- Corner upright of the cage that carries a saw's console, equipment shelf and outer panels. Four per machine, 800 a year.
- Datums: the top of the lower frame, and the post's outer rear corner line.
- Rails of 30 mm angle join it with their upper faces at 602 and 878.5 mm, the cage's top; the rear posts also have one at 315 mm. A foot rail joins at the bottom.
- Outer side, all posts: magnetic catches at 237, 295 and 834 mm. Front posts add panel switches at 180 and 405 mm.
- Rear side, rear posts: fixed panels screwed on at 237, 295 and 834 mm.
- All these use M4 screws 15 mm from the corner line. Those of catches and switches reach 4 mm into the post.
- Loads: 60 N pull per catch; console and shelf units together an estimated 25 kg.
- Side panels' skins lie 18.5 mm outside.

Panels meet the post on two faces at right angles, and rails arrive from two directions. A 30 × 30 × 4 mm steel angle offers both faces, stays open inside for welding, and matches the rails. It is sawn to 878.5 mm, from the frame's top to the cage's top.

The 4 mm wall is as thick as the M4 screws, so threads are cut straight into it, with nearly six turns. The catch screws end flush with the inner face.

On a left post the outer side is one leg of the angle; on a right post it is the other. Both legs therefore have the same five threads, at 180, 237, 295, 405 and 834 mm. Some stay empty, but one piece serves all four corners.

Weight decides nothing: all 25 kg on a single post, 245 N over 192 mm² at a pair of holes, is 1.3 MPa. The post is powder coated with the welded cage.

The model, in build123d:

```python
"""Post. Both legs are tapped alike, so that one piece serves at all four corners."""

from build123d import *

X, Y, Z = Vector(1, 0, 0), Vector(0, 1, 0), Vector(0, 0, 1)
ADD, CUT = Mode.ADD, Mode.SUBTRACT
top = 1355
skin = 1.5
seam = 736
upper_top = 1333
catch_height = 45
cover_switch_zs = (655, 880)
tube_h = 100
beam_z = 375
beam_top = beam_z + tube_h
angle_leg, angle_wall = 30, 4
cage_top = top - skin
post_hole_zs = (seam - skin - catch_height / 2, 770, upper_top - skin - catch_height / 2)


def size(pair):
    return pair[1] - pair[0]


class C(float):
    """A chamfer of 45 degrees, where a sketch's corner would name its radius."""


def outline(points):
    """A sketch through corners (u, v); (u, v, radius) is rounded, and (u, v, C(size)) chamfered."""
    with BuildSketch() as sketch:
        Polygon(*[p[:2] for p in points], align=None)
        for bevelled, amount in sorted({(isinstance(p[2], C), p[2]) for p in points if len(p) > 2}):
            corners = [Vector(*p[:2]) for p in points if p[2:] == (amount,) and isinstance(p[2], C) == bevelled]
            (chamfer if bevelled else fillet)([v for v in sketch.vertices() if Vector(v) in corners], amount)
    return sketch.sketch


def prism(sketch, axis, reach, mode=ADD):
    """Extrudes a sketch over a range of X (sketched in y, z), Y (in x, z) or Z (in x, y)."""
    plane = Plane.YZ if axis == X else Plane.XZ if axis == Y else Plane.XY
    add([Solid.extrude(face, axis * size(reach)) for face in sketch.moved(Pos(axis * reach[0]) * plane.location).faces()], mode=mode)


def rod(starts, way, d, length, mode=ADD):
    """A cylinder from one point, or from each of a list."""
    with Locations(*[Plane(p, z_dir=way).location for p in (starts if isinstance(starts, list) else [starts])]):
        Cylinder(d / 2, length, align=(Align.CENTER, Align.CENTER, Align.MIN), mode=mode)


def bore(starts, way, d, depth):
    rod(starts, way, d, depth, CUT)


def angle_section():
    """The heel is at the origin, and the legs run along both axes."""
    return outline([(0, 0), (angle_leg, 0), (angle_leg, angle_wall), (angle_wall, angle_wall), (angle_wall, angle_leg), (0, angle_leg)])


with BuildPart() as part:
    prism(angle_section(), Z, (0, cage_top - beam_top))
    bore([(angle_leg / 2, 0, z - beam_top) for z in post_hole_zs + cover_switch_zs], Y, 4, angle_wall)
    bore([(0, angle_leg / 2, z - beam_top) for z in post_hole_zs + cover_switch_zs], X, 4, angle_wall)

result = part.part
```
